Metal parts slip between bare gripper fingers, so each finger gets a facing. It is bonded to a flat face that starts 17 mm above the finger's root, 20 mm wide, and narrows evenly to 15 mm at the tip, 42 mm above the root. The tip's corners have a 2 mm radius; screw holes lie just below the face. When the gripper closes empty, 1 mm is free between each finger and the centre plane, and the two facings should just meet.

The gripper presses with 130 N. Parts weigh up to 1.5 kg, are slightly oily, and are lifted with the fingers pointing down. Order quantity is 4,000 a year.

Oil rules out natural rubber, so this is NBR, 1 mm thick to fill the space up to the centre plane.

It covers nearly the whole face: 24.5 mm high, 19 mm wide at the bottom and 14 mm at the tip. It stays 0.5 mm inside the finger's sides and tip, so a small error in bonding leaves no edge hanging over to peel. Corners are rounded 1.5 mm for the same reason.

The area is about 400 mm², so 130 N presses with 0.3 MPa. Even at an oily friction of 0.2, two pads hold 2 × 0.2 × 130 = 52 N, against 15 N of weight.

A flat outline in sheet rubber suits a steel-rule die, which costs little and cuts clean edges.

CAD program (CadQuery, mm):

```python
"""Finger pad. Oil-proof rubber, bonded on. Lies flat: y runs from the finger's root to its tip, and z = 0 is the bonded side"""

import cadquery as cq

FINGER = (20, 5, 42)  # wide, thick, long
FINGER_PAD = 1
FINGER_TIP = 15
JAW_LUG = (4, 17)  # thick, long
PAD_CORNERS = [(FINGER[0] / 2 - 0.5, JAW_LUG[1]), (FINGER_TIP / 2 - 0.5, FINGER[2] - 0.5)]
PAD_CORNERS += [(-x, y) for x, y in PAD_CORNERS[::-1]]
PAD_RADIUS = 1.5

pad = (
    cq.Workplane("XY")
    .polyline(PAD_CORNERS)
    .close()
    .extrude(FINGER_PAD)
    .edges("|Z")
    .fillet(PAD_RADIUS)
)

result = pad
```
